A sliding rod in a pipe cutter is drawn back by a tension spring, and needs a piece at its front end that the spring can pull on. The rod is 13.94 mm thick, has a 0.5 mm chamfer at its shoulder and ends in a 7.96 mm spigot, which goes on into the 16 mm hub of a universal joint; the piece sits between shoulder and hub, 3 mm apart. The spring has 26 mm outside diameter and 2.5 mm wire, and pulls with up to about 110 N by one hook. Drawn in, the piece lands on a bronze tube of 20 mm outside and 14 mm bore, and passes on a push of 500 N. Damp air; 150 a year.

The gap of 3 mm makes this a plain washer with an ear, laser-cut from 304 sheet. Only the 8 mm bore is drilled and reamed, so that the piece sits true on the spigot, where it is bonded.

The spring's hook comes at the middle of its wire, 11.75 mm from the axis. The hole there is 3 mm, half a millimetre wider than the wire, and an ear of 3.5 mm radius leaves 2 mm of metal round it. The rest is a disc of 26 mm, as wide as the spring, which covers the whole end of the bronze tube.

The hook bends the sheet over the rod's shoulder, which inside its chamfer is 12.94 mm wide, with 110 N × 5.3 mm. Across the disc that is about 17 MPa. The stop's 500 N spread over 160 mm² of bronze at 3 MPa, so neither face is hammered.

The part in OpenSCAD (millimetres):

```openscad
// Rod head.

$fn = 96;

CARDAN_BORE = 8;
ROD_HEAD_T = 3;
SPRING_D = 26;
SPRING_WIRE = 2.5;
HOOK_R = (SPRING_D - SPRING_WIRE) / 2;
HOOK_HOLE_D = SPRING_WIRE + 0.5;
EAR_R = 3.5;
FILLET_R = 2;

module outline() {
    difference() {
        // rounds the inner corners where the ear meets the disc
        offset(r = -FILLET_R) offset(delta = FILLET_R) union() {
            circle(d = SPRING_D);
            translate([HOOK_R, 0]) circle(r = EAR_R);
        }
        circle(d = CARDAN_BORE);
        translate([HOOK_R, 0]) circle(d = HOOK_HOLE_D);  // takes the spring's hook
    }
}

linear_extrude(height = ROD_HEAD_T) outline();
```
